Inside a welding robot's hollow base axis, a fixed steel tube would chafe the lines that twist ±165° in it, so it needs a lining. The lines measure 17, 12, 9, 11.5, 11.5 and 6 mm across. Take z = 0 as the floor of a recess Ø64 and 2 deep, with a Ø58 hole below it; the steel tube stands over the recess from z = 2 to z = 139 with a bore of 50, its underside closes the recess, and the lines bend away at both ends, on 300 robots a year.

The lining has to be slippery, stay put and leave room. Acetal slides well against the lines and turns cleanly from tube.

An outside of 49.9 slips into the steel bore. A bore of 44 leaves a wall of 2.95, stiff enough to turn against a centre. The six lines then fill 814 / 1,936 = 42% of the bore's area, so they can shift as they twist.

A flange of Ø63.8 x 1.9 lies in the recess under the steel tube, which traps it with 0.1 mm of play. No screw or glue is needed.

The liner is 143.1 long and stands 4.1 mm above the steel, so a line that bends over the top touches only plastic. Both ends of the bore have 2 mm chamfers where the lines bend out.

The part in OpenSCAD (millimetres):

```openscad
// Tube liner. Keeps the cables off the steel, and flares at both ends; the tube traps its flange

$fn = 96;

DECK_Z1 = 50;
TUBE_BORE = 50;
TUBE_FLANGE_T = 4;
TUBE_TOP = 183;
TUBE_Z = DECK_Z1 - TUBE_FLANGE_T - 0.1;  // the steel tube's underside; its flange ends 0.1 below DECK_Z1. These heights count from the robot's mounting face, 43.9 below the liner's z = 0
TUBE_LINER_BORE = 44;
TUBE_LINER_FLANGE_D = 64;
TUBE_LINER_FLANGE_T = 2;

d = TUBE_BORE - 0.1;
flange = TUBE_LINER_FLANGE_D - 0.2;
t = TUBE_LINER_FLANGE_T - 0.1;
top = TUBE_TOP + 4 - TUBE_Z + TUBE_LINER_FLANGE_T;
flare = 2;
chamfer = 0.4;

module liner() {
    rotate_extrude()
        polygon([
            [TUBE_LINER_BORE / 2, flare],
            [TUBE_LINER_BORE / 2 + flare, 0],
            [flange / 2, 0],
            [flange / 2, t],
            [d / 2, t],
            [d / 2, top - chamfer],
            [d / 2 - chamfer, top],
            [TUBE_LINER_BORE / 2 + flare, top],
            [TUBE_LINER_BORE / 2, top - flare]
        ]);
}

liner();
```
